- Lets a customer lift the upward-opening cargo door of a delivery robot with one hand.
- Datum: the middle of a cut-out in the door's upright outer face. The cut-out is 120 mm wide and 30 mm high with 3 mm corners, in 2 mm painted aluminium sheet.
- Goods and door seals lie behind: at most 30 mm of depth from the outer face.
- It should hardly stand out from the door, because people brush past.
- Force: about 20 N up and outward to lift the door; 100 N if someone tugs at it while it is locked.
- No rain may pass through it into the bay.
- No fasteners may show outside.
- Needed: 30 a year.

The pull is a closed cup set into the door, so it keeps rain out and stands only 1.5 mm proud. The cup is 24 mm deep with a 2 mm floor.

A lip, 3.5 mm thick, hangs down across the top of the mouth. Fingers enter through the 19.5 mm that stays open and hook up behind it, which suits a door that lifts. The lip joins the cup's top wall along its whole length, so a tug hardly bends it.

A flange overlaps the cut-out by 4 mm all round and is glued to the sheet. Its 1,260 mm² or so see only 0.08 MPa on average at 100 N. The cup has 0.2 mm of play on each side in the cut-out.

The undercut behind the lip would need a slide in a mould. Printed in PA12 it costs nothing extra, and 30 a year wouldn't pay for the mould.

CAD program (OpenSCAD, mm):

```openscad
// Door pull.

$fn = 96;

PULL = [120, 30];
eps = 0.01;

module pad(w, h, r) {
    offset(r = r)
        square([w - 2 * r, h - 2 * r], center = true);
}

module block(x, y, z) {
    translate([x[0], y[0], z[0]])
        cube([x[1] - x[0], y[1] - y[0], z[1] - z[0]]);
}

module door_pull() {
    difference() {
        union() {
            linear_extrude(1.5)
                pad(PULL[0] + 8, PULL[1] + 8, 5);
            translate([0, 0, -24])
                linear_extrude(24 + eps)
                    pad(PULL[0] - 0.4, PULL[1] - 0.4, 3);
        }
        translate([0, 0, 2 - 24])
            linear_extrude(24)
                pad(PULL[0] - 5, PULL[1] - 5, 2);
    }
    block([-PULL[0] / 2 + 2, PULL[0] / 2 - 2], [PULL[1] / 2 - 8, PULL[1] / 2 - 2], [-2, 1.5]);
}

door_pull();
```
